We need the left side of a square frame that is cast into paving round a drain pit. It keeps wet concrete out and carries one edge of a grating leaf.

Take the frame's front left outside corner, at the underside, as datum. The frame is 520 mm long front to rear and 30 mm high. The front rail fills the first 50 mm of that length and the rear rail the last 60 mm. Both are angles with 3 mm ledges at the underside, and both end 3 mm in from the left outer face. The pit edge is 50 mm in from that face. The leaf's side bar stands 7 to 12 mm in, with its underside 3 mm up.

A wheel can put 3.3 kN on the seat, which lies on concrete. The corners must be tight against concrete. Outdoors and wet; 1,000 a year.

The wall has to close the ends of both neighbours, while the seat may only fill the space between them. So the wall is 520 mm long and the ledge 410 mm, in one piece of 3 mm S235 sheet. Concrete carries the ledge, so nothing stronger is needed.

The blank is laser-cut and bent on the press brake with a 3 mm inside radius. The bend ends 6 mm in, just short of the side bar at 7 mm. Past the ledge the wall must stay flat to meet the other rails squarely. A slit 1.5 mm wide and 7.5 mm high at each end of the bend separates the bent length from the flat one, so the sheet does not tear there. The corner welds close the slits against concrete. The rail is hot-dip galvanized after the frame is welded.

The part in CadQuery (millimetres):

```python
"""Left rail. The origin is on the outer face at the underside, midway along the ledge: 255 mm behind the datum.

x runs to the front, y in from the outer face and z up.
"""

import cadquery as cq

SIZE = 520
HEIGHT = 30
LEDGE = 50
REAR_LEDGE = 60  # wider, as it also carries the hinge
SHEET = 3
BEND_R = 3
RELIEF_W, RELIEF_H = 1.5, 7.5  # slit beside the end of a bend, shut by the seam's weld
SIDE_L = SIZE - LEDGE - REAR_LEDGE


def angle(length, ledge, bend_r=BEND_R):
    """A rail's bent length. Its outer face stands at y = 0."""
    bent = (
        cq.Workplane("YZ")
        .polyline([(0, 0), (ledge, 0), (ledge, SHEET), (SHEET, SHEET), (SHEET, HEIGHT), (0, HEIGHT)])
        .close()
        .extrude(length / 2, both=True)
    )
    for corner, radius in (SHEET, bend_r), (0, bend_r + SHEET):
        bent = bent.edges(cq.selectors.NearestToPointSelector((0, corner, corner))).fillet(radius)
    return bent


def wall_ends(rear):
    """Past its bend a side wall runs on flat, over the ends of the front and the rear rail."""
    ends = cq.Workplane("XZ")
    for end, run in (-rear, LEDGE), (rear, REAR_LEDGE):
        ends = (
            ends.moveTo(end * (SIDE_L + run) / 2, HEIGHT / 2)
            .rect(run, HEIGHT)
            .extrude(-SHEET)
            .moveTo(end * (SIDE_L + RELIEF_W) / 2, 0)
            .slot2D(2 * RELIEF_H, RELIEF_W, 90)
            .cutBlind(-SHEET)
        )
    return ends


rear = -1

result = angle(SIDE_L, LEDGE).union(wall_ends(rear))
```
